If fire starts under a parts washer's open lid, this rocker at the top of its stay lets it shut once a fusible link parts. It turns on a 5 mm pivot pin in a stay arm 20 mm wide, its front face 15.7 mm ahead of the pivot and its end 7.5 mm above. The lid's 5 mm pin sits 25 mm above and 14 mm behind the pivot, in a bracket 24 mm wide inside with its base 12.5 mm behind that pin, and thrusts down along a line whose top leans 5.5° to the rear, with 140 N normally and 315 N at worst; the fusible link, rated for 200 N, holds the rocker by an M4 screw 17 mm above the pivot, 18.1 mm ahead of it, and when it melts the rocker must swing 92° to the rear. The yearly need is 8,000.

A soldered link works in tension, but a stay is pushed, so the rocker has to turn thrust into pull. The lid's thrust passes 14 cos 5.5° - 25 sin 5.5° = 11.5 mm behind the pivot, and the link pulls 18.1 mm in front. So 140 N of thrust loads the link with 140 x 11.5 / 18.1 = 89 N, well under its rating. The worst thrust, 315 N, loads it with 315 x 11.5 / 18.1 = 200 N, which is all that it is rated for and leaves no margin. The link must therefore be changed for one rated for at least 250 N, a quarter more, that melts at the same temperature and fits the same screws; the rocker stays as it is.

I stamp it from 1.21 mm DC01 and zinc-plate it. Two cheeks, 20.8 mm apart inside and 23.2 mm outside, leave 0.4 mm a side to the arm and to the lid's bracket.

The web joins the cheeks only from 7.5 mm above the pivot. There it butts on the arm's end, which stops the rocker from tipping forward when the lid is lifted. Below that there are only cheeks, which pass beside the arm as the rocker swings. The sheet ends 7.5 mm behind the lid pin, 5 mm short of the bracket's base.

The part in build123d (millimetres):

```python
"""Stay rocker. The lid bears on it behind its pivot, and so pulls on the fusible link in front. When the link parts, it swings
over and the lid falls shut. Its web butts on the end of the stay arm, a channel, when the lid is lifted.
The origin is the middle of the pivot; x points up along the arm, and z to the rear."""

from build123d import *

MID = 1.21
PIN_HOLE = 5.3
PLAY = 0.4
CHANNEL_W = 20
CHANNEL_WEB = 14.5
EYE = 7.5
ROCKER_W, ROCKER_UP, ROCKER_BACK, STAY_FACE = CHANNEL_W + 2 * (PLAY + MID), 25, 14, CHANNEL_WEB + MID
FUSE_UP = 17
SCREW_HOLE = 4.8


def trough(width, height, t):
    return [(-width / 2, height), (-width / 2, 0), (width / 2, 0), (width / 2, height)], t, (t, t)


STAY_ROCKER = trough(ROCKER_W, STAY_FACE + ROCKER_BACK + EYE, MID)


def faces_of(points, t, radii):
    """Both faces of a sheet section, as corners (u, v, radius)."""
    ways = [(Vector(b) - Vector(a)).normalized() for a, b in zip(points, points[1:])]
    near, far = [], []
    for p, a, b, r in zip(points, ways[:1] + ways, ways + ways[-1:], (0, *radii, 0)):
        across = Vector(0, 0, 1).cross(a + b) * t / (1 + a.dot(b))
        turn = a.cross(b).Z
        near.append((*p, r + t * (turn > 0)))
        far.append((p[0] + across.X, p[1] + across.Y, r + t * (turn < 0)))
    return near, far


def outline(corners):
    with BuildSketch() as sketch:
        with BuildLine():
            FilletPolyline([c[:2] for c in corners], radius=[c[2] for c in corners], close=True)
        make_face()
    return sketch.sketch


def profile(section):
    near, far = faces_of(*section)
    return outline(near + far[::-1])


def strip(section, length):
    """A bent section along x, its u on y and its v on z."""
    with BuildPart() as part:
        with BuildSketch(Plane.YZ):
            add(profile(section))
        extrude(amount=length / 2, both=True)
    return part.part


ROCKER_END, ROCKER_TOP = ROCKER_UP + EYE, ROCKER_BACK + EYE
ROCKER_SIDE = [(EYE, -EYE, 1), (-EYE, -EYE, EYE - 1), (-EYE, EYE / 2, EYE - 1), (ROCKER_UP - 3, ROCKER_TOP, EYE - 1),
               (ROCKER_END, ROCKER_TOP, EYE - 1)]

with BuildPart() as rocker:
    with Locations((EYE, 0, -STAY_FACE)):
        add(strip(STAY_ROCKER, 4 * ROCKER_END))
    with BuildSketch(Plane.XZ):
        add(outline([(ROCKER_END, -STAY_FACE, 0), (EYE, -STAY_FACE, 0), *ROCKER_SIDE][::-1]))
        with Locations((0, 0), (ROCKER_UP, ROCKER_BACK)):
            Circle(PIN_HOLE / 2, mode=Mode.SUBTRACT)
    extrude(amount=ROCKER_W, both=True, mode=Mode.INTERSECT)
    with Locations((FUSE_UP, 0, 0)):
        Hole(SCREW_HOLE / 2)

result = rocker.part
```
